We need one part that holds a toy quadcopter's forward camera, its window and two headlamps, and survives a 30 N knock straight back on its front. 200,000 a year.

Floor z = 0, nose toward -y, millimetres. Lens axis: x = 0, z = 16.6.

- Camera: base 8 x 8 x 2.4, barrel 6.6 across, 6.2 long overall, back at y = -36.2.
- Window: 8 across, rim 1.1 thick, seated at y = -43.5.
- Lamps: 3 across with a 3.8 flange, at x = ±11.7, z = 20.7, behind slots in the nose.
- Nose shell: inner face at y = -41.2, with a 12.5 round opening on the lens axis. Below z = 14 the belly cover closes it with a cradle 12.2 across.
- Belly cover: two posts at (±7.6, -35), tops at z = 11.6, for 1.7 mm screws from above. A groove 1.5 wide, centred on y = -38.8, runs below the posts' height down to z = 10.
- Deck: front edge at y = -35, from z = 21.65 to 23.

Camera, window and lamps all point along the lens axis, so I draw the ABS moulding along that axis and need no slides.

A 1.2 mm plate carries the parts, with its lower edge in the belly's groove. In front, a bezel 12 mm across at its front passes through the nose, with about 0.2 mm of room above and 0.05 in the cradle below, and takes the window in a pocket 1.5 mm deep. Behind, a square pocket of 8.3 mm holds the camera's base, and two rings with 3.2 mm bores take the lamps, whose flanges stop against them and are glued.

Two feet, 1.3 mm thick, rest on the posts. Their screw slots open rearward, so the same straight pull forms them.

For the knock, two heels 1.2 mm wide run back to 0.2 mm from the deck's edge. If they took all 30 N, they would bear it on about 3 mm², or 10 MPa. In practice the groove and the feet share it.

The model, in CadQuery:

```python
"""Camera holder."""

import math
import cadquery as cq

WALL = 1.2
DRAFT = 1.0
RIB_DRAFT = 0.7
SEAM_GAP, SLIDE_GAP = 0.1, 0.2
LAMP_D = 3
SLOT_X = 11.7
SLOT_Z = 20.7
LENS_Z = 16.6
BEZEL_Y = -45
BEZEL_D = 12
BEZEL_ROUND = 0.8
LENS_D = 8
DECK_FRONT_Y = -35
CLEAR_D = 2
BOSS_D = 3.6
HOLDER_Y, HOLDER_BACK_Y, HOLDER_Z, HOLDER_HALF, HEEL_X = -39.4, -36.2, 10.2, 10.8, 3.6
HOLDER_SCREW, HOLDER_SEAT_Z, HOLDER_FOOT = (7.6, -35), 11.6, (5, 1.3)  # two slotted feet, screwed down on posts of the belly
CAMERA_W = 8
CAMERA_BASE = 2.4


def slope(degrees):
    return math.tan(math.radians(degrees))


def both_sides(places):
    return [(side * x, *rest) for x, *rest in places for side in (1, -1)]


def block(x, y, z0, z1, draft=RIB_DRAFT):
    """A rectangular rib, post or core of that size at z0, which narrows toward z1."""
    corners = lambda d: [(min(x) + d, min(y) + d), (max(x) - d, min(y) + d), (max(x) - d, max(y) - d), (min(x) + d, max(y) - d)]
    return (
        cq.Workplane("XY", origin=(0, 0, z0))
        .polyline(corners(0)).close()
        .workplane(offset=z1 - z0)
        .polyline(corners(abs(z1 - z0) * slope(draft))).close()
        .loft(ruled=True)
    )


def pin(d, z0, z1, draft=DRAFT):
    """A round boss or core of diameter d at z0, which narrows toward z1."""
    tip = d / 2 - abs(z1 - z0) * slope(draft)
    return turned([(0, z0), (d / 2, z0), (tip, z1), (0, z1)])


def turned(profile):
    return (
        cq.Workplane("XZ")
        .polyline(profile).close()
        .revolve(360, (0, 0), (0, 1))
        .rotate((0, 0, 0), (0, 0, 1), 115)
    )


def about(middle, size):
    return middle - size / 2, middle + size / 2


def along_lens(shape, y=0.0):
    """From a shape along +z to the camera's axis, pointing aft from y."""
    return shape.rotate((0, 0, 0), (1, 0, 0), -90).translate((0, y, LENS_Z))


def holder_front_pocket():
    return along_lens(turned([(0, 0), (LENS_D / 2 + 0.3, 0), (LENS_D / 2 + SEAM_GAP, 0.3), (LENS_D / 2 + SEAM_GAP, 1.5), (2.8, 1.5), (2.3, 2.5), (0, 2.5)]), BEZEL_Y)


def make_camera_holder():
    wing_x, top_z = SLOT_X + 2.8, SLOT_Z + 2.8
    back_y = HOLDER_Y + WALL
    lamps = both_sides([(SLOT_X, SLOT_Z)])

    bezel = pin(BEZEL_D + 0.16, HOLDER_Y - BEZEL_Y, 0, 0.8).faces("<Z").edges().fillet(BEZEL_ROUND)
    holder = along_lens(bezel, BEZEL_Y)

    half = [(HOLDER_HALF, HOLDER_Z), (HOLDER_HALF, LENS_Z - 1.5), (wing_x, LENS_Z + 1.5), (wing_x, top_z)]
    wings = (
        cq.Workplane("XZ", origin=(0, HOLDER_Y, 0))
        .polyline(half + [(-x, z) for x, z in half[::-1]]).close()
        .extrude(-WALL)
        .edges("|Y").fillet(0.8)
    )
    holder = holder.union(wings)

    frame = cq.Sketch().rect(CAMERA_W + 2.6, CAMERA_W + 2.6).vertices().fillet(1)
    holder = holder.union(along_lens(cq.Workplane("XY").placeSketch(frame).extrude(HOLDER_BACK_Y - back_y, taper=DRAFT), back_y))
    for x, z in lamps:
        boss = along_lens(pin(LAMP_D + 2 * (WALL + 0.05), back_y, HOLDER_BACK_Y))
        holder = holder.union(boss.translate((x, 0, z - LENS_Z)))

    # the feet, each with a slot that is open aft
    (screw_x, screw_y), (foot_w, foot_thick), toe = HOLDER_SCREW, HOLDER_FOOT, HOLDER_SCREW[1] + BOSS_D / 2
    feet = (
        cq.Sketch()
        .push(both_sides([(screw_x, (back_y + toe) / 2)]))
        .trapezoid(foot_w, toe - back_y, 90 - DRAFT)
        .push(both_sides([(screw_x, screw_y)]))
        .circle(CLEAR_D / 2, mode="s")
        .push(both_sides([(screw_x, screw_y + BOSS_D / 2)]))
        .trapezoid(CLEAR_D - 2 * BOSS_D * slope(DRAFT), BOSS_D, 90 + DRAFT, mode="s")
    )
    holder = holder.union(cq.Workplane("XY", origin=(0, 0, HOLDER_SEAT_Z)).placeSketch(feet).extrude(foot_thick))

    # two heels pass a knock on the bezel to the deck's edge
    for x in (HEEL_X, -HEEL_X):
        heel = block(about(x, WALL), (LENS_Z - top_z + 0.2, -CAMERA_W / 2 - 0.4), back_y, DECK_FRONT_Y - SLIDE_GAP)
        holder = holder.union(along_lens(heel))

    holder = holder.cut(holder_front_pocket())
    holder = holder.cut(along_lens(pin(CAMERA_W - 0.1, HOLDER_BACK_Y, BEZEL_Y + 2.5)))
    holder = holder.cut(along_lens(block(about(0, CAMERA_W + 0.3), about(0, CAMERA_W + 0.3), HOLDER_BACK_Y, HOLDER_BACK_Y - CAMERA_BASE)))
    for x, z in lamps:
        seat = [(0, HOLDER_BACK_Y), (LAMP_D / 2 + 0.25, HOLDER_BACK_Y), (LAMP_D / 2 + SEAM_GAP, HOLDER_BACK_Y - 0.3), (LAMP_D / 2 + SEAM_GAP, HOLDER_Y), (0, HOLDER_Y)]
        holder = holder.cut(along_lens(turned(seat)).translate((x, 0, z - LENS_Z)))
    return holder


result = make_camera_holder()
```
